- Gives a push button a flat, watertight seat on the round end of a robot arm.
- The aluminium arm end is 58 mm across. It has a flat round recess, 16 mm in diameter, 27.8 mm from the arm's axis, with an M12 thread in its middle.
- The arm's bore has a radius of 21.5 mm. Wires and a circuit board lie in it, so the button must not project there.
- The button has a 9 mm long M12 shank and a 15 mm flange. An O-ring groove under the flange spans 12 to 14.5 mm diameter.
- Load: a thumb press, and the button's tightening.
- Steam, fat and detergent.
- Two per arm, 2,000 a year.

The wall under the button is only 27.8 − 21.5 = 6.3 mm thick, while the shank is 9 mm long. Screwed straight in, it would stand 2.7 mm into the bore. A 3 mm high ring under the flange leaves 6 mm of shank in the wall, with its end 0.3 mm short of the bore. The ring also lifts the button's seat 1.8 mm above the round surface.

The bore is 12.1 mm, so the M12 shank passes freely. The outside is 15.9 mm, which centres the ring in its recess and leaves a thin gap for adhesive. Bonding closes the joint under the ring; the button's O-ring seals on its flat upper face. A 0.3 mm chamfer breaks the outer edge.

The ring is turned from 6061 bar in one chucking. It expands with the arm's aluminium, which spares the bond, and it can be anodised to match.

The model, in build123d:

```python
"""Button boss."""

import math
from build123d import *

LEAD = 0.3
BUTTON_BOSS = 3


def chamfered(points):
    """Corners (r, z) of a turned profile; a third number chamfers that corner."""
    corners = []
    for k, (r, z, *size) in enumerate(points):
        if not size:
            corners.append((r, z))
        for other in (points[k - 1], points[(k + 1) % len(points)]) if size else ():
            share = size[0] / math.dist((r, z), other[:2])
            corners.append((r + (other[0] - r) * share, z + (other[1] - z) * share))
    return corners


def section(points, plane=Plane.XZ):
    with BuildSketch(plane) as sketch:
        with BuildLine():
            Polyline(*chamfered(points), close=True)
        make_face()
    return sketch.sketch


def button_boss_profile():
    """A turned ring that is bonded into the arm end's recess. It stands on z = 0, the recess's floor, 27.8 from the arm's axis; z points outward."""
    return [(6.05, 0), (7.95, 0), (7.95, BUTTON_BOSS, LEAD), (6.05, BUTTON_BOSS)]


with BuildPart() as boss:
    revolve(section(button_boss_profile()))

result = boss.part
```
